- Job: push the end of a wheel axle outward along a slotted beam, to tension a mower's rubber track.
- The axle ends in an M12 bolt with a 24 mm washer, which clamps this piece against the beam's flat outer face. It is loosened with a socket to adjust.
- An M8 stud, parallel to the beam with its centre 15 mm off the face, does the pushing. It is fixed to this piece and runs toward the beam's middle.
- The stud's stop is 100 mm from the axle's middle position. The axle moves 15 mm either way.
- Nothing may reach more than 25 mm from the beam's face, where the track ends.
- Thrust: 1,000 N while adjusting.
- Mud and water; 2,000 a year.

The bolt needs a flat under it and the stud needs an upright face, so the piece is a small angle. It is laser cut and folded from 4 mm S235.

The base is 32 mm wide with a 13 mm hole. The upright's outer face is 34 mm from the bolt, which leaves room for a socket between them. Even at the inner end of the travel that face stays 51 mm short of the stop, enough for a nut.

The upright is 24 mm high, 1 mm inside the limit. The stud is welded square on its outer face, so no hole weakens it. The stud pushes 13 mm above the middle of the base, and 1,000 N × 13 mm on a 32 × 4 mm section gives 152 MPa at the fold.

The far end is rounded about the bolt. Zinc plating after welding protects the piece without a thick coat under the clamped bolt.

CAD program (CadQuery, mm):

```python
"""Tension eye. An angle under the axle's bolt."""

import cadquery as cq

CLEAR = {3: 3.4, 4: 4.5, 5: 5.5, 6: 6.6, 8: 9, 10: 11, 12: 13}  # clearance holes
EYE_T = 4
EYE_L = 34
EYE_W = 32
LUG_W = 24

half = EYE_W / 2
bend = 2 * EYE_T  # outer radius of the fold

eye = (
    cq.Workplane("XZ")
    .moveTo(-half, 0)
    .lineTo(EYE_L - bend, 0)
    .tangentArcPoint((EYE_L, bend), relative=False)
    .lineTo(EYE_L, LUG_W)
    .lineTo(EYE_L - EYE_T, LUG_W)
    .lineTo(EYE_L - EYE_T, bend)
    .tangentArcPoint((EYE_L - bend, EYE_T), relative=False)
    .lineTo(-half, EYE_T)
    .close()
    .extrude(half, both=True)
    .edges("|Z and <X")
    .fillet(half - 1)
    .faces("<Z")
    .workplane(origin=(0, 0, 0))
    .hole(CLEAR[12])
)

result = eye
```
